- Inside a moving beam, a flat cable rolls in a loop above a drive belt. This part keeps the cable off the belt.
- Datum: the beam bar's back face y = 0 (rearward positive), belt pulley axis z = 0, middle of the beam x = 0.
- Beam bar: flat, from z = -1 to 89.
- Cable: 14 mm wide, 1 mm thick, standing on edge, centred at z = 38. Its fixed half lies along the bar, left of the middle, under nylon clamps whose screws stand 12 mm above its centre.
- The loop's other end travels on a bracket whose front face is at y = 32. The bracket's clamp reaches down to z = 29.5. The bracket itself reaches round the tray: its lower leg's top is at z = 17, its upper leg's underside at z = 61.5.
- Belt top at z = 6.7; pulley plates at the ends reach z = 22 and, below the tray, y = 10 with their screws' heads.
- A switch ends at x = -181, and the right upright begins at x = 216.
- The load is the cable's own weight; the beam accelerates at 3 m/s².
- 60 a year.

The cable weighs little, so stiffness comes from bends and not thickness: 1 mm 5052 sheet, laser-cut, bent and anodised. It is light, which suits a moving beam.

- The floor's top lies at z = 28.5. That is 1 mm under the travelling clamp and 2.5 mm under the cable's edge, and the underside stays clear of the pulley plates.
- The floor is 30.5 mm deep. It supports nearly the whole loop and leaves 1.5 mm to the moving bracket.
- Its rear edge turns down by 8 mm. The cable meets a rounded bend there, not a cut edge, and the lip stiffens the floor over its 392 mm length.
- The back wall rises to z = 55 and takes five M3 screws at z = 50. That is the height of the clamps' screws, so the left three hold tray and clamps together.

The part in OpenSCAD (millimetres):

```openscad
// Cable tray. On the back of the spine (the beam bar), between the X cable loop and the belt; its lip gives the cable a round edge.
// Here y = 0 is the bar's front face, so the brief's datum, the back face, lies at y = SPINE_T = 10; x and z are as in the brief

$fn = 96;
eps = 0.01;

SHEET = 1;
RIBBON_SCREW = 12;
SPAN = 432;
HALF = SPAN / 2;
SPINE_T = 10;
BEAM_LOOP_Z = 38;  // the X cable loop stands on edge in a tray
TRAY_X = [-178, HALF - 2];
TRAY_Z = [27.5, 55];
TRAY_FRONT = SPINE_T + 30.5;
TRAY_LIP = 8;
TRAY_SCREWS = [for (k = [-2:2]) [82 * k - 5, BEAM_LOOP_Z + RIBBON_SCREW]];
CLEARANCE = 3.4;  // M3

floor_z = TRAY_Z[0];
top = TRAY_Z[1];
middle = (SPINE_T + TRAY_FRONT) / 2;

// A rectangle from the origin, with its corner there rounded.
module rounded_corner(size, r) {
    hull() {
        translate([r, r]) circle(r);
        polygon([[size.x, 0], [size.x, size.y], [0, size.y]]);
    }
}

// The section of a bent sheet, with its outer corner at the origin and its legs along +x and +y.
module bent(size, t = SHEET) {
    difference() {
        rounded_corner(size, 2 * t);
        translate([t, t]) rounded_corner(size, t);
    }
}

module section() {
    translate([SPINE_T, floor_z])
        bent([middle - SPINE_T + eps, top - floor_z]);
    translate([TRAY_FRONT, floor_z + SHEET])
        rotate(180) bent([TRAY_FRONT - middle, TRAY_LIP]);
}

difference() {
    translate([TRAY_X[0], 0, 0])
        rotate([90, 0, 90])
            linear_extrude(TRAY_X[1] - TRAY_X[0]) section();
    for (s = TRAY_SCREWS)
        translate([s[0], SPINE_T - eps, s[1]])
            rotate([-90, 0, 0])
                cylinder(d = CLEARANCE, h = SHEET + 2 * eps);
}
```
